At the tip of a robot's flipper, a short axle runs in two 6800 bearings (10 × 19 × 5) and guides a toothed belt. This part holds the bearings in the flipper's nylon frame and lets the user tension the belt with simple tools. The tip needs at least 4 mm of travel along the flipper.

The frame's tongue is 12 mm thick. It has a round seat of 27.3 mm, whose axis lies 2.5 mm beside the flipper's centreline. From one face, a recess 44 mm wide goes 4 mm deep. In its floor are two M3 threaded inserts, on a 35 mm circle, in line across the flipper. Discs turn on both sides, 1 mm clear of the tongue.

The ground pushes on the tip with up to 190 N across the flipper, and the belt pulls with up to 360 N along it. Water and grit reach it. 120 a year.

Travel along the flipper could come from a slide, but a 12 mm tongue has little room for one. An eccentric needs only the round seat. The bearing bore stands 2.5 mm off the sleeve's axis. Turned 70 degrees each way, it moves the tip by 2 × 2.5 × sin 70° = 4.7 mm.

The sleeve is turned from 6061, 27 mm in diameter and 12 mm long, and the offset bearing seats are then milled. Each is 5 mm deep, with a 2 mm web between them. Beside the bearings the wall is 1.5 mm at its thinnest.

A flange of 43 mm, 2 mm thick, lies in the frame's recess. Its two curved slots, 3.4 mm wide, serve the pin wrench and then the M3 lock screws. Ground and belt together, about 410 N, try to turn the sleeve with at most 1 Nm. Two screws drawn to 1 kN resist about 5 Nm by friction. Their heads stay below the turning disc.

CAD program (OpenSCAD, mm):

```openscad
// Tip sleeve. An eccentric: a pin wrench in its slots turns it until the belt is taut, and two screws lock it.

$fn = 180;

EPS = 0.01;
LEAD = 0.5;  // the usual lead-in chamfer
EDGE = 0.3;  // chamfer of the other outer edges
TIGHT = 0.01;
CLEAR_3 = 3.4;  // ISO 273 medium

// eccentric at the flipper's tip, drawn at half of its 4.7 take-up
THROW = 2.5;
SLEEVE_D = 27;
SLEEVE_FLANGE = [43, 2, 4];  // diameter, bottom, top
LOCK_PCD = 35;
LOCK_SWING = 70;

// (diameter, z)
TIP_SLEEVE = [
    [0, -6],
    [SLEEVE_D - 2 * LEAD, -6],
    [SLEEVE_D, -6 + LEAD],
    [SLEEVE_D, SLEEVE_FLANGE[1]],
    [SLEEVE_FLANGE[0], SLEEVE_FLANGE[1]],
    [SLEEVE_FLANGE[0], SLEEVE_FLANGE[2] - EDGE],
    [SLEEVE_FLANGE[0] - 2 * EDGE, SLEEVE_FLANGE[2]],
    [SLEEVE_D, SLEEVE_FLANGE[2]],
    [SLEEVE_D, 6 - EDGE],
    [SLEEVE_D - 2 * EDGE, 6],
    [0, 6]
];

seat = [[0, 6 + EPS], [19.6, 6 + EPS], [19.6, 6], [19 - TIGHT, 5.7], [19 - TIGHT, 1], [16, 1]];

function polar(r, angle, x = 0, y = 0) = [x + r * cos(angle), y + r * sin(angle)];

function both_sides(half) =
    concat(half, [for (i = [len(half) - 1 : -1 : 0]) [half[i][0], -half[i][1]]]);

// A round-ended slot along an arc about the origin, between two angles.
module arc_slot(r, width, first, last) {
    steps = ceil($fn * (last - first) / 360);
    cap = 32;
    a = polar(r, first);
    b = polar(r, last);
    polygon(concat(
        [for (i = [0 : steps]) polar(r + width / 2, first + (last - first) * i / steps)],
        [for (i = [1 : cap - 1]) polar(width / 2, last + 180 * i / cap, b[0], b[1])],
        [for (i = [0 : steps]) polar(r - width / 2, last - (last - first) * i / steps)],
        [for (i = [1 : cap - 1]) polar(width / 2, first + 180 + 180 * i / cap, a[0], a[1])]
    ));
}

// Revolves a profile of (diameter, z) about the z axis.
module turned(profile) {
    rotate_extrude()
        polygon([for (p = profile) [p[0] / 2, p[1]]]);
}

difference() {
    turned(TIP_SLEEVE);

    translate([0, THROW, 0])
        turned(both_sides(seat));

    translate([0, 0, SLEEVE_FLANGE[1] - EPS])
        linear_extrude(height = SLEEVE_FLANGE[2] - SLEEVE_FLANGE[1] + 2 * EPS)
            for (a = [90, 270])
                arc_slot(LOCK_PCD / 2, CLEAR_3, a - LOCK_SWING, a + LOCK_SWING);
}
```
